This part splits hose water three ways inside a garden toy: left, right and up. Datum is where the axes cross.

- Left and right: ASA tubes, bore 28.5 mm at the mouth and 28.1 mm at 17 mm in, start 19 mm out. Each has a slot on top, 4 wide and 5 long, to set its angle.
- Rear: a flat washer, 25.4 by 16, seals 69.5 mm back. A split collar with a 22.2 mm bore must hook on there; from 65.5 to 66.5 mm back it flares to 26.2, and beyond that a ring of 27.1 mm bore surrounds the pipe.
- Up: the head's neck. Its shoulder sits 32.4 mm up on a 19.5 by 2 O-ring. Below are a guide, tapering from 20 mm to 19.6 mm at its foot, and a 15.6 mm stem with two lugs, 7 and 9 wide, 4 high, 9.7 mm in radius, their tops 9 mm up. It locks with a 60 degree turn, clockwise from above, facing forward only: seen from the front, the 7 mm lug then points right and the 9 mm one left.

It must hold 8 bar. Make 100,000 a year.

Eight bar sets the joints. Over the 28.5 mm bore it pushes each tube off with 510 N, so the manifold's arms run 17 mm into the tubes. That gives about 1,500 mm² of bond at 0.34 MPa. ASA bonds well to ASA tubes. A key on each side fixes the tube's angle.

The neck is pushed up by at most 400 N, taken over the O-ring's 25.2 mm pocket. Its lugs turn under ceilings just over 3 mm thick, against a stop and past a small bead. Two unlike notches let them in one way. The pocket is 1.2 mm deep; with the 0.4 mm gap under the shoulder the 2 mm cord is squeezed by a fifth.

The inlet is a 22 mm pipe with a 26 mm flange for the collar and washer.

It is one moulding. Three slides core the cross and inlet, and the side ones leave the lugs' ceilings. The neck's port is cored from above.

The part in CadQuery (millimetres):

```python
"""Manifold."""

from math import radians, tan
import cadquery as cq

DRAFT, CORE_DRAFT = 1, 0.6
PLAY = 0.1  # a side, between mouldings that slip together
PORT_D, PORT_TOP = 28, 32
PORT_BORE, PORT_FLOOR, PORT_CEILING, PORT_BEAD = 20.2, 12.2, 9, 0.3  # the neck's lugs turn under the ceiling, and click past its beads
NECK_STEM_D, NECK_LUG_R, NECK_LUG_W, NECK_LUG_H, NECK_TURN = 15.6, 9.7, (7, 9), 4, 60  # unlike lugs, so the head faces forward
RING_POCKET_D = 25.2
RING_POCKET_H = 1.2
CROSS_D, CROSS_BORE, CROSS_END, KEY_W, KEY_L = 31, 24.4, 36, 4, 5
TUBE_START = 19
TUBE_D = 32.4
TUBE_BORE = 28.5
INLET_D, INLET_BORE, INLET_FLANGE_D = 22, 16, 26
HOSE_DEPTH = 12.5
COLLAR_END = 82
INLET_FACE = COLLAR_END - HOSE_DEPTH


def taper(length):
    """What a core or a peg loses in diameter over length."""
    return 2 * length * tan(radians(CORE_DRAFT))


def narrowed(points, distance):
    """A counterclockwise outline with each side moved inward, its corners kept sharp."""
    corners = []
    for (x0, y0), (x, y), (x1, y1) in zip(points[-1:] + points[:-1], points, points[1:] + points[:1]):
        before = cq.Vector(y0 - y, x - x0).normalized()
        after = cq.Vector(y - y1, x1 - x).normalized()
        move = (before + after) * (distance / (1 + before.dot(after)))
        corners.append((x + move.x, y + move.y))
    return corners


def turned_x(profile):
    """A profile of (x, r) turned about the X axis."""
    points = [(profile[0][0], 0), *profile, (profile[-1][0], 0)]
    return cq.Workplane("XY").polyline(points).close().revolve(360, (0, 0, 0), (1, 0, 0))


def turned(profile, plane):
    """A profile of (r, height) turned about the plane's upright axis."""
    points = [(0, profile[0][1]), *profile, (0, profile[-1][1])]
    return cq.Workplane(plane).polyline(points).close().revolve(360, (0, 0, 0), (0, 1, 0))


def port_r(z):
    return (PORT_BORE - taper(PORT_TOP - z)) / 2


seat = (TUBE_BORE - 0.08) / 2
arm = [(TUBE_START - 0.3, CROSS_D / 2), (TUBE_START, seat), (CROSS_END - 0.5, seat - taper(CROSS_END - TUBE_START) / 2), (CROSS_END, seat - 0.7)]
manifold = turned_x([(-x, r) for x, r in arm[::-1]] + arm)
manifold = manifold.union(turned([(INLET_D / 2, 0), (INLET_D / 2, INLET_FACE - 4), (INLET_FLANGE_D / 2, INLET_FACE - 3),
                                  (INLET_FLANGE_D / 2, INLET_FACE)], "XY"))
manifold = manifold.union(turned([(PORT_D / 2, 0), ((PORT_D - taper(PORT_TOP)) / 2, PORT_TOP)], "XZ"))
keys = (
    cq.Workplane("XY", origin=(0, 0, 13))
    .rarray(2 * TUBE_START + KEY_L - 2.2, 1, 2, 1)
    .rect(KEY_L + 1.8, KEY_W - 2 * PLAY)
    .extrude(TUBE_D / 2 - 0.3 - 13, taper=DRAFT)
)
manifold = manifold.union(keys)

# Bayonet port: the ring's pocket, the guide, and two notches through the ceiling
floor, lug_bottom = PORT_TOP - RING_POCKET_H, PORT_CEILING - NECK_LUG_H
stem_d = NECK_STEM_D + 0.4
manifold = manifold.cut(turned([(RING_POCKET_D / 2, PORT_TOP), (RING_POCKET_D / 2, floor), (port_r(floor) + 0.3, floor), (port_r(floor), floor - 0.3),
                                (port_r(PORT_FLOOR), PORT_FLOOR), (stem_d / 2, PORT_FLOOR),
                                ((stem_d - taper(PORT_FLOOR - lug_bottom)) / 2, lug_bottom)], "XZ"))
guide = turned([(port_r(PORT_FLOOR), PORT_FLOOR), (port_r(lug_bottom + 1), lug_bottom + 1)], "XZ")
for angle, w in zip((0, 180), NECK_LUG_W):
    notch = (
        cq.Workplane("XY", origin=(0, 0, PORT_FLOOR))
        .center(PORT_BORE / 2, 0)
        .rect(PORT_BORE, w + 0.6)
        .extrude(lug_bottom + 1 - PORT_FLOOR, taper=CORE_DRAFT)
        .intersect(guide)
        .rotate((0, 0, 0), (0, 0, 1), angle + NECK_TURN)
    )
    manifold = manifold.cut(notch)
manifold = manifold.cut(turned([(INLET_BORE / 2 + 0.4, INLET_FACE), (INLET_BORE / 2 - 0.3, 6)], "XY"))

# Each cross core leaves a flat ceiling for a lug, with a stop before it and a bead behind it
cross = turned_x([(0, (CROSS_BORE - taper(CROSS_END)) / 2), (CROSS_END, CROSS_BORE / 2)])
for angle, w in zip((0, 180), NECK_LUG_W):
    z, stop, bead = PORT_CEILING - PLAY, -w / 2, w / 2 + PLAY
    outline = [(stop - 3, CROSS_D), (stop - 2.5, lug_bottom + 1), (stop, lug_bottom + 1), (stop, z), (bead, z), (bead + 0.5, z - PORT_BEAD),
               (bead + 0.9, z - PORT_BEAD), (bead + 1.8, z), (CROSS_D, z), (CROSS_D, CROSS_D)]
    ceiling = (
        cq.Workplane("YZ")
        .polyline(outline)
        .close()
        .workplane(offset=NECK_LUG_R + 2)
        .polyline(narrowed(outline, taper(NECK_LUG_R + 2) / 2))
        .close()
        .loft(ruled=True)
    )
    manifold = manifold.cut(cross.cut(ceiling).rotate((0, 0, 0), (0, 0, 1), angle))

result = manifold
```
